- The body in which liquid CO2 and air are led to one jet, in a cleaning head. Datum: its foot, on the jet's axis.
- Foot: stands on a plate with a 14.5 hole on the axis and two 4.5 holes, 26 apart.
- Bought tip: M10x1 thread, 7 long, screwed in from below; it reaches 16 mm below the foot and has a throat of 2.5.
- Bought CO2 jet: M5 thread, 6 long, above a shoulder; below this a hexagon of 6 and a tube, 45 long in all. The tube, 1.6 thick, must end 1 mm beyond the tip, in the middle of its throat.
- Air at 6 bar and CO2 at 60 bar come by fittings with M10x1 threads, 7 long, and hexagons of 13, both from the same side.
- An earth lead ends on it with an M5 screw.
- Plates stand 32 mm to either side of the axis. The plate under the foot turns up behind the body, opposite the fittings, 20 mm from the axis. Snow cools it far below zero.
- 800 a year.

The tube's length fixes the inside. It is 45 long and must end 17 below the foot, so the jet's shoulder sits 28 up. Below this an air room of 9 surrounds the tube; above it a CO2 room of 4.2 feeds the orifice. The jet's own thread parts the two. It is parallel and would leak when dry, so the jet goes in with a thread sealant rated for liquid CO2 and its cold.

Only 0.45 mm of gap is left round the tube in the throat. So tip thread, air room and jet thread all lie on one axis and are cut from the foot.

The body is turned from 6061, which doesn't turn brittle in the cold. It is 36 across, 39 at its top, and 90 long, and clears the plates at its sides by 12.5 mm and the upright leg behind it by 0.5. Around the 60 bar rooms it is almost solid.

The side ports are 18 and 46 up: 28 apart, so a spanner gets round each 13 mm hexagon. Each has a spot face of 16 for its fitting. Two M4 threads hold the foot, and an M5 on top takes the earth lead. The outside is anodised, but the earth thread and the top face round it are masked and stay bare: the oxide insulates, and snow would charge an unearthed body.

The model, in CadQuery:

```python
"""Snow nozzle."""

import math
import cadquery as cq

LEAD = 0.6  # lead-in chamfer of seats
PITCH = {4: 0.7, 5: 0.8, 10: 1}

NOZZLE_PORTS, NOZZLE_SCREWS = (18, 46), [(0, 13), (0, -13)]  # air enters below, CO2 above
JET_SEAT = 28
NOZZLE_L = 90
COLLAR = 72  # underside of the collar


def tapped(places, m, thread, drilled):
    """Threaded holes with drilled points, going down from the given places."""
    core = (m - PITCH[m]) / 2
    point = core * math.tan(math.radians(20))
    hole = (
        cq.Workplane("XZ")
        .polyline([
            (0, 0.5), (m / 2, 0.5), (m / 2, -thread),
            (core, -thread), (core, -drilled), (0, -drilled - point),
        ])
        .close()
        .revolve(360, (0, 0), (0, 1))
        .val()
    )
    return places.eachpoint(lambda loc: hole.moved(loc), True)


def below(level):
    """A workplane that looks down."""
    return cq.Workplane(cq.Plane(origin=(0, 0, level), xDir=(1, 0, 0), normal=(0, 0, -1)))


nozzle = (
    cq.Workplane("XY")
    .circle(36 / 2)
    .extrude(COLLAR)
    .faces("<Z").edges().chamfer(LEAD)
    .faces(">Z").workplane()
    .circle(39 / 2)
    .extrude(NOZZLE_L - COLLAR)
    .faces(">Z").edges().chamfer(3)
)

# port seats and ports
ports = cq.Workplane("YZ", origin=(16, 0, 0)).pushPoints([(0, z) for z in NOZZLE_PORTS])
nozzle = nozzle.cut(ports.circle(16 / 2).extrude(3))
nozzle = nozzle.cut(tapped(ports, 10, 9, 15))

# air room and tip thread
nozzle = nozzle.cut(cq.Workplane("XY").circle(9 / 2).extrude(JET_SEAT))
nozzle = nozzle.cut(cq.Workplane("XY").circle(10 / 2).extrude(9))

# CO2 room with the jet thread
nozzle = nozzle.cut(tapped(below(JET_SEAT).pushPoints([(0, 0)]), 5, 8, 24))

# foot threads
nozzle = nozzle.cut(tapped(below(0).pushPoints(NOZZLE_SCREWS), 4, 8, 8 + 3 * PITCH[4]))

# earth thread
top = cq.Workplane("XY", origin=(0, 0, NOZZLE_L)).pushPoints([(0, 0)])
nozzle = nozzle.cut(tapped(top, 5, 10, 10 + 3 * PITCH[5]))

result = nozzle
```
